This shaft brings the drive out of a model tank's gearbox to the track's sprocket. z runs outward from the gearbox's inner plate.
- Inner bearing: blind bore 4.2, z -2.9 to 1.0.
- Output gear: z 14.1 to 19.6, bore 7.97 with a flat 3.0 from the axis. It is pushed on from the inner end and must stay put.
- Outer bearing: running bore for 8 mm, z 19.8 to 27.0.
- Sprocket: bore 8.12 with a flat 3.06 from the axis, starting at z 29.9. Its outer half is drawn against the shaft's end at z 42.3 by an M3 screw that reaches 7 mm in.
- Torque 0.3 N m working, 1 N m when the track is blocked. The track then pulls 48 N sideways at z 52.8.
- 320 rpm. 40,000 a year.

The shaft is round apart from two flats, so it is turned from free-cutting steel bar and then milled. The flats lie 3 mm from the axis, one for the gear and one for the sprocket. Between them the shaft stays fully round where it runs in the outer bearing.

The gear goes on from the inner end, so that part is relieved to 7.8 and the gear slides freely until it meets its knurled 8 mm seat. It stops where the flat ends, at z 19.6.

The inner tip is 4 mm across. Its shoulder, at z 1.2, leaves 0.2 to the bearing. The outer end is tapped M3, 8.5 deep, for the sprocket's screw.

The outer flat weakens the shaft from z 29.8 on. There 48 N x 23 mm on a section modulus of 42 mm³ gives about 26 MPa, which is low for this steel without any heat treatment.

The model, in CadQuery:

```python
"""Output shaft."""

import cadquery as cq

PLAY = 0.2  # of a moulded piece on its pin, and at each of its ends
PLATE_T = 1.2
PLATE_Y = 34.5
LAYERS = [(2.7, 5.5), (6.3, 8.8), (9.5, 13.3), (14.1, 19.6)]  # each stage's wheel, from the inner plate
BUSH_FLANGE = 1.0
SHAFT_D, SHAFT_FLAT, SHAFT_TIP_D, SHAFT_SHOULDER, SHAFT_END = 8.0, 3.0, 4.0, 65.5, 78.0
SHAFT_TIP_Z, SHAFT_TAP = (-2.5, BUSH_FLANGE + PLAY), 8.5
SHAFT_RELIEF, SHAFT_NECK_Z = 0.2, LAYERS[3][0] - 0.8  # the output gear slides freely up to its knurled seat
GEAR_Y = PLATE_Y + PLATE_T


def spun(points):
    """A half section as (radius, z), to revolve about z."""
    return cq.Workplane("XZ").polyline(points).close()


r, neck, tip, end = SHAFT_D / 2, (SHAFT_D - SHAFT_RELIEF) / 2, SHAFT_TIP_D / 2, SHAFT_END - GEAR_Y
shaft = spun([
    (0, SHAFT_TIP_Z[0]), (tip - 0.3, SHAFT_TIP_Z[0]), (tip, SHAFT_TIP_Z[0] + 0.3), (tip, SHAFT_TIP_Z[1]),
    (neck - 0.4, SHAFT_TIP_Z[1]), (neck, SHAFT_TIP_Z[1] + 0.4), (neck, SHAFT_NECK_Z), (r, LAYERS[3][0]),
    (r, end - 0.5), (r - 0.5, end), (1.5, end), (1.5, end - SHAFT_TAP),
    (1.25, end - SHAFT_TAP), (1.25, end - SHAFT_TAP - 2), (0, end - SHAFT_TAP - 2.75),
]).revolve(360, (0, 0, 0), (0, 1, 0))
for z0, z1 in ((0, LAYERS[3][1]), (SHAFT_SHOULDER - GEAR_Y, end)):
    shaft = shaft.cut(
        cq.Workplane("XY", origin=(SHAFT_FLAT, 0, z0))
        .box(r + 1 - SHAFT_FLAT, 2 * r, z1 - z0, centered=(False, True, False))
    )

result = shaft
```
